A cover is needed for the back of a reducer on the side of a robot's wrist. It faces the hall, with dust and water jets. Datum: the outer face of the reducer's flange.
- The flange is 160 mm across and 12 thick, with twelve holes on a 144 mm circle.
- M6 screws pass through these holes into threads 15 mm deep in an aluminium casting. They hold the reducer, and the cover lies under their heads. Each is tightened to 9.5 kN.
- The reducer's back, 122 mm across, stands 13 mm proud. On it, a shield 118 mm across reaches 17 mm.
- An O-ring lies in the flange's face, in a groove from 124.5 to 129.5 mm diameter.
- Make 400 a year.

The cover lies in the clamped joint, so its flange must not creep under the screw heads. The bearing face of a 10 mm head may be only 9.4 mm across; over a 6.6 mm hole that leaves 35 mm², and 9.5 kN makes about 270 MPa. 6061-T6 yields at about 275, which a plain casting would not reach. The piece is round, so it is turned in two chuckings, then drilled.

The flange is 160 mm across and 10 mm thick. With M6 × 35 screws, 35 − 10 − 12 leaves 13 mm of thread in the casting, over two diameters.

A recess of 122 mm centres the cover on the reducer's back. It is 18 mm deep, 1 mm more than the shield needs. The raised middle is 131 mm across, so the screw heads clear it by 1.5 mm, with walls of 4.5 mm and an end of 4 mm. Its outer edge is bevelled. The flat rim round the recess closes on the O-ring.

CAD program (FreeCAD, mm):

```python
"""Reducer cover. z = 0 is the outer face of the reducer's flange; the cover stands out from it toward -z."""

import math
import FreeCAD as App
import Part
from FreeCAD import Vector

LEAD_IN = 0.5
CLEAR = {3: 3.4, 4: 4.5, 5: 5.5, 6: 6.6, 8: 9, 10: 11, 12: 13.5, 16: 17.5, 20: 22}


def circle_of(pcd, count, z=0):
    """A bolt circle; it starts half a pitch off the x axis."""
    start = 180 / count
    angles = [math.radians(start + 360 * k / count) for k in range(count)]
    return [Vector(pcd / 2 * math.cos(a), pcd / 2 * math.sin(a), z) for a in angles]


def spun(profile):
    """A body of revolution about the Z axis, through (r, z)."""
    points = [Vector(r, 0, z) for r, z in profile]
    face = Part.Face(Part.makePolygon(points + points[:1]))
    return face.revolve(Vector(0, 0, 0), Vector(0, 0, 1), 360)


# The reducer
FLANGE = 160
BODY = 122
BELOW = 13
CASE_BOLTS_PCD, CASE_BOLTS_COUNT, CASE_BOLTS_M = 144, 12, 6

RIGHT_COVER_T = 10

rim = FLANGE / 2
recess = BODY / 2
floor = -(BELOW + 5)

cover = spun([
    (0, -22),
    (123 / 2, -22),
    (131 / 2, -18),
    (131 / 2, -RIGHT_COVER_T),
    (rim - LEAD_IN, -RIGHT_COVER_T),
    (rim, -RIGHT_COVER_T + LEAD_IN),
    (rim, -LEAD_IN),
    (rim - LEAD_IN, 0),
    (recess + LEAD_IN, 0),
    (recess, -LEAD_IN),
    (recess, floor),
    (0, floor),
])

screws = [
    Part.makeCylinder(CLEAR[CASE_BOLTS_M] / 2, RIGHT_COVER_T + 2, p)
    for p in circle_of(CASE_BOLTS_PCD, CASE_BOLTS_COUNT, -RIGHT_COVER_T - 1)
]

result = cover.cut(screws)
Part.show(result)
```
